Two optical ports at the top of a pocket meter need a lid that stays attached and keeps dust out.

Datum: foot centre of the case; x across, y up, z to the user from mid-thickness. Millimetres.

- It completes the case's top: crown y 120.9, 119.9 at x ±19; faces z ±14.
- Opening between the case's cheeks: 31.8 wide, from y 114 up; behind z -8, from y 110.3 up.
- Two fixed 2 mm pins on the axis y 113, z -10, from x ±11.2 outward through the cheeks.
- Ports at x ±8: 13 diameter to y 113, 8 diameter to y 118.2.
- Open, it must clear plugs by turning at least 100° and rest on the case's rear ledge, a flat at y 110.3.
- Thumb notch in front: floor z 12.6, half width 7 at y 114 and 5.3 at y 112, with a click groove 0.4 deep and 6.6 long at y 113.
- A thumbnail opens it, under 10 N.
- 30,000 a year.

The click needs a lid that gives, so it is a thin arch of ABS, moulded with a nominal 1.3 mm wall that thickens toward the hinge. The whole arch springs; there is no separate catch.

A tab reaches down into the thumb notch and ends short of its edge, leaving room for a nail. Behind it a 6 mm bead stands 0.35 mm into the groove. Its opening side is a 25° ramp, so that lifting the tab frees it; about 6 N is estimated, to be tested.

At each end a full knuckle, 4.4 mm in diameter and 4.4 mm long, turns on its pin in a 2.15 mm hole. Between the knuckles only their outer half continues as the rear wall, which leaves the inside free for the ports.

The heel is cut to lie flat on the rear ledge at 120°, so a push on the open lid meets a face and not an edge. Slides form the pin holes and free the bead.

CAD program (CadQuery, mm):

```python
"""Port cover."""

import math
import cadquery as cq

FACE = 14  # half the thickness
CASE = [(17.1, 0, 17.1, 3, 11.5), (23.2, 4.1, 18, 5.4, 10), (28.9, 17.3, 21, 15, 9.5), (29.3, 26, 22.3, 25, 9.5), (29.8, 42, 23.2, 42, 9.5),
        (30.5, 70, 24.9, 70, 9.5), (30.6, 88, 25.4, 86, 9.5), (30, 98, 24.4, 98, 9.5), (29.1, 103, 23.5, 103.5, 10), (19, 119.9, 21.2, 112, 13.5),
        (0, 120.9, 0, 112.4, 13.5)]
CASE_CORNERS = (0, 1, 2, 8, 9)
COVER_HALF, COVER_Y, COVER_R = 15.7, 114, 1.6
COVER_WALL = 1.3
COVER_ROOT = 1.1
COVER_TAB = (6.6, 5, 112.6)
NOTCH_FLOOR, BEAD_Y, BEAD_LONG, BEAD_CATCH, BEAD_RAMP = 12.6, 113, 6, 0.35, 25
HINGE_Y = 113
HINGE_Z = -10
KNUCKLE_D = 4.4
LUG = 4.5
PIN_D = 2
PIN_LONG = 10
PIN_PLAY = 0.15
COVER_SWING, LEDGE_Y, HEEL = 120, 110.3, 3  # the open cover lies on the back shell's ledge, from HEEL behind the pins outward
WELL, HINGE = COVER_HALF + 0.2, cq.Plane((0, HINGE_Y, HINGE_Z), (0, 1, 0), (1, 0, 0))


def inset(points, step):
    """An anticlockwise ring of points, each moved inward by the step."""
    ring = [cq.Vector(p[0], p[1], 0) for p in points]
    ways = [((p - a).normalized(), (b - p).normalized()) for a, p, b in zip(ring[-1:] + ring, ring, ring[1:] + ring)]
    return [p + cq.Vector(-u.y - v.y, u.x + v.x, 0) * (step / (1 + u.dot(v))) for p, (u, v) in zip(ring, ways)]


def loop(points, corners):
    """A closed outline through the points, smooth between its corners."""
    ring = [*points, points[0]]
    runs = [ring[a:b + 1] for a, b in zip(corners, [*corners[1:], len(points)])]
    return cq.Wire.assembleEdges([cq.Edge.makeSpline(run) if len(run) > 2 else cq.Edge.makeLine(*run) for run in runs])


def whole(rows, corners):
    """Rows and corners of the right half, continued round the left."""
    rows = rows + [(-a, b, -c, d, knee) for a, b, c, d, knee in rows[::-1] if a]
    return rows, sorted({*corners, *(len(rows) - 1 - k for k in corners)})


def case(wall=0):
    """The front half of a body, bevelled from its rim to its flat face; with a wall, the room inside, which starts below the rim."""
    rows, corners = whole(CASE, CASE_CORNERS)
    rim, edge = inset(rows, wall), inset([r[2:] for r in rows], 0.4 * wall)
    bevels = [(a - cq.Vector(0, 0, wall), a + (b - a) * 0.1 + cq.Vector(0, 0, r[4] - 0.9 * wall), b + cq.Vector(0, 0, FACE - wall))
              for a, b, r in zip(rim, edge, rows)]
    sections = []
    for k in range(5):
        t = k / 4
        sections.append(loop([p * (1 - t) ** 2 + q * (2 * t * (1 - t)) + s * t ** 2 for p, q, s in bevels], corners))
    return cq.Workplane(obj=cq.Solid.makeLoft(sections))


def pin_hole(d, x, long):
    """The way of the right hinge pin, from x outward."""
    return cq.Workplane(HINGE).workplane(offset=x).circle(d / 2).extrude(long)


def bead():
    """The ridge behind the cover's tab, which clicks into a groove: a lead-in below, a shallow ramp above."""
    tip, back, low = COVER_TAB[2], NOTCH_FLOOR + 0.05, NOTCH_FLOOR - BEAD_CATCH
    end = BEAD_Y + (back - low) / math.tan(math.radians(BEAD_RAMP))
    return (
        cq.Workplane("YZ")
        .polyline([(tip, back), (BEAD_Y, low), (end, back), (end, back + 0.5), (tip, back + 0.5)])
        .close()
        .extrude(BEAD_LONG / 2, both=True)
    )


def cover_outline():
    """The cover seen from the front, as a prism; only its front wall has round corners and the tab."""
    ends = [(-COVER_HALF, COVER_Y), (COVER_HALF, COVER_Y), (COVER_HALF - 0.1, 124), (0.1 - COVER_HALF, 124)]
    root, tip, y = COVER_TAB
    front = cq.Workplane("XY").polyline(ends).close().extrude(FACE + 1).edges("|Z").edges("<Y").fillet(COVER_R)
    rear = cq.Workplane("XY").polyline(ends).close().extrude(-FACE - 1)
    tab = (
        cq.Workplane("XY", origin=(0, 0, NOTCH_FLOOR + 0.05))
        .polyline([(-root, COVER_Y + 0.1), (-tip, y), (tip, y), (root, COVER_Y + 0.1)])
        .close()
        .extrude(FACE + 0.95 - NOTCH_FLOOR)
    )
    return front.union(rear).union(tab)


def knuckle(x, long):
    """A length of whole knuckle, from x to the right."""
    r = KNUCKLE_D / 2
    plane = cq.Workplane(HINGE).workplane(offset=x)
    arm = plane.polyline([(0, -1), (3.5, -0.5), (4.2, r + 0.3), (0, r)]).close().extrude(long)
    return plane.circle(r).extrude(long).union(arm)


def make_port_cover():
    r, ledge = KNUCKLE_D / 2, LEDGE_Y - HINGE_Y
    body, room = case(), case(COVER_WALL)
    front = body.cut(room)
    rear = body.cut(room.translate((0, 0, -COVER_ROOT))).mirror("XY")
    cover = front.union(rear).intersect(cover_outline()).union(bead())

    # drawn open: the knuckle clears the ledge, and the heel lies flat on it
    heel = (
        cq.Workplane(HINGE)
        .transformed(rotate=(0, 0, COVER_SWING))
        .polyline([(0, 0), (-r, 0), (ledge, -HEEL), (ledge, -12), (-8, -12), (-8, 6), (0, 6)])
        .close()
        .extrude(WELL, both=True)
    )
    cover = cover.cut(heel)

    # the rear wall is the knuckle's outer half
    inner = (
        cq.Workplane(HINGE)
        .polyline([(-3, -0.3), (1.5, 0), (4.3, 2), (4.3, 4), (-3, 4)])
        .close()
        .extrude(WELL, both=True)
    )
    cover = cover.union(knuckle(0.1 - COVER_HALF, 2 * (COVER_HALF - 0.1)).cut(inner))

    # a whole lug at each end
    for x in (COVER_HALF - LUG, 0.1 - COVER_HALF):
        cover = cover.union(knuckle(x, LUG - 0.1))

    pin = pin_hole(PIN_D + PIN_PLAY, COVER_HALF - LUG, PIN_LONG)
    return cover.cut(pin).cut(pin.mirror("YZ"))


result = make_port_cover()
```
